Four circuit boards, each 160 mm wide and 150 deep, slide level into a housing that hangs under two frame tubes. The tubes' centres are 199 apart, and each has two M5 holes in its underside, 100 apart. The boards run in a pair of plastic guides 158 long and 78 high. Each guide is held by four M4 screws, 134 apart along it and 44 up, and the floor of its grooves lies 6.5 from the wall behind it. Plugs and cooling air need both ends, and a separate cover closes the front. Below the tubes 123 mm are free, down to a capacitor that reaches under one rear corner of the housing. Boards and guides weigh about 1 kg, the place is dry, and 40 are needed a year.

The housing is one folded sheet: a U that holds the guides, with a 20 mm flange turned out at the top of each wall. It hangs from those flanges, and both ends stay open for plugs and air.

The boards set the width. 160 plus 0.6 of play plus two groove floors of 6.5 makes 173.6 inside, or 176.6 outside. The flange holes then fall 11 out from the walls, far enough for an M5 head and its key from below. A height of 96 takes the 78 guides with room above the top board for its components.

At 1 kg the load is trivial, so 1.52 sheet is chosen for stiff walls and clean folds. The place is dry, which lets cheap DC01 steel with powder coat do instead of stainless. It is laser cut with all its holes and folded four times, with no welds.

The model, in OpenSCAD:

```openscad
// Card cage.

$fn = 96;
eps = 0.01;

function about(size, middle = 0) = [middle - size / 2, middle + size / 2];

SKIN = 1.52;
CLEAR_4 = 4.5;
CLEAR_5 = 5.5;
INDEXER_X = 212;
SPINDLE_X = 551;
INDEXER_BOLTS = about(100);
SCRUB_BOLTS = about(380);
CROSS_X = [for (u = INDEXER_BOLTS) INDEXER_X + u, for (u = SCRUB_BOLTS) SPINDLE_X + u];
BOARD = [160, 150];
GROOVE_X = 6.5;
CAGE = [BOARD[0] + 0.6 + 2 * (GROOVE_X + SKIN), 158, 96];
CAGE_AT = [(CROSS_X[0] + CROSS_X[2]) / 2, 104];
GUIDE_SCREWS = [for (y = [12, 146], z = [21, 65]) [y, z]];
CAGE_SCREW_Y = [135, 235];
CAGE_SCREWS = [for (x = [CROSS_X[0], CROSS_X[2]], y = CAGE_SCREW_Y) [x, y] - CAGE_AT];

// Unit normal to the left of the line from a to b
function normal(a, b) = let (d = (b - a) / norm(b - a)) [-d.y, d.x];

// One face of the sheet, at a distance to the left of the points, with its bends as arcs
function face(points, t, distance) =
    let (
        last = len(points) - 1,
        normals = [for (i = [0 : last - 1]) normal(points[i], points[i + 1])],
        steps = $fn / 4
    )
    [
        points[0] + distance * normals[0],
        for (i = [1 : last - 1])
            let (
                a = normals[i - 1],
                b = normals[i],
                turn = atan2(cross(a, b), a * b),
                r = turn > 0 ? 2 * t : -t,
                centre = points[i] + r * (a + b) / (1 + a * b),
                start = atan2(a.y, a.x)
            )
            for (k = [0 : steps])
                let (angle = start + turn * k / steps)
                centre - (r - distance) * [cos(angle), sin(angle)],
        points[last] + distance * normals[last - 1]
    ];

// The section of a sheet that lies to the left of the points, bent at one thickness.
module folded(points, t = SKIN) {
    near = face(points, t, 0);
    far = face(points, t, t);
    polygon(concat(near, [for (i = [len(far) - 1 : -1 : 0]) far[i]]));
}

left = about(CAGE[0])[0];
right = about(CAGE[0])[1];
length = CAGE[1];
height = CAGE[2];

difference() {
    translate([0, length, 0])
        rotate([90, 0, 0])
            linear_extrude(length)
                folded([
                    [left - 20, height - SKIN],
                    [left, height - SKIN],
                    [left, 0],
                    [right, 0],
                    [right, height - SKIN],
                    [right + 20, height - SKIN]
                ]);

    for (p = CAGE_SCREWS)
        translate([p.x, p.y, height - SKIN - eps])
            cylinder(d = CLEAR_5, h = SKIN + 2 * eps);

    for (p = GUIDE_SCREWS)
        translate([left - eps, p.x, p.y])
            rotate([0, 90, 0])
                cylinder(d = CLEAR_4, h = right - left + 2 * eps);
}
```
